A plastic deck lies over an open cooking pot. Design the shield that takes the steam, grease and heat in between. It comes off with the deck and is wiped by hand.

Datum: machine centre on the bench; x right, y rear, mm. The pot's mouth is 204 across, centred at (0, −48), at z 147. Food bins pass below with their rims at z 193; the deck's underside is at z 198, and 2 mm of insulating felt must fit in between. Five M3 legs clamp the shield against inserts in the deck, whose faces are at z 195: (−45, −166), (45, −166), (138, −52), (−172, −15) and (48, 84).

Keep clear of a switch 14 wide that hangs at x 0 from y −151.5 forward, down to z 192, and of the wells' collars, which begin at x 118 on the right and −110.6 on the left, with gaps from y −61 to −35 and from y −22 to 24. Yearly need: 2,000.

Only 5 mm lies between the bins' rims and the deck, and felt takes 2 of it. A flat sheet 1 thick, with its underside at z 194, leaves 1 over the bins and 1 over the felt. Aluminium spreads the heat from the pot. Laser cutting gives the shape; no bend is needed. It leaves burrs and sharp edges, which would cut the hand that wipes the sheet and are not broken in the program: all edges must be deburred and broken by about 0.2 on both faces.

The disc has a radius of 110. It covers the pot's mouth with 8 to spare, but only 1 at the front, and stays inside the wells' collars. Its front is cut straight at y −151, just behind the hanging switch.

The legs stand outside the disc, so five ears, 12 wide, reach out to them. Each has a 3.4 hole for an M3 leg. The two front ears pass on either side of the switch.

CAD program (CadQuery, mm):

```python
"""Ceiling: the shield under the deck. x and y are the machine's; z 0 is the sheet's underside, which lies at z 194 in the machine."""

import cadquery as cq

CEILING_R = 110
CEILING_FRONT = -151
CEILING_EAR = 12
CEILING_POSTS = [(-45, -166), (45, -166), (138, -52), (-172, -15), (48, 84)]  # M3 legs that clamp the ceiling to the deck
SHEET = 1
POT_Y = -48


def ceiling_outline(r):
    front = (
        cq.Workplane("XY")
        .center(0, CEILING_FRONT - r / 2)
        .rect(2 * r, r)
        .extrude(SHEET)
    )
    return cq.Workplane("XY").center(0, POT_Y).circle(r).extrude(SHEET).cut(front)


ceiling = ceiling_outline(CEILING_R)
for x, y in CEILING_POSTS:
    if abs(x) > CEILING_R:
        root, length, angle = (0, y), abs(x), 0
    else:
        root, length, angle = (x, POT_Y), abs(y - POT_Y), 90
    ear = (
        cq.Workplane("XY")
        .center((x + root[0]) / 2, (y + root[1]) / 2)
        .slot2D(length + CEILING_EAR, CEILING_EAR, angle)
        .extrude(SHEET)
    )
    ceiling = ceiling.union(ear)

ceiling = (
    ceiling.faces(">Z")
    .workplane(origin=(0, 0, SHEET))
    .pushPoints(CEILING_POSTS)
    .hole(3.4)
)

result = ceiling
```
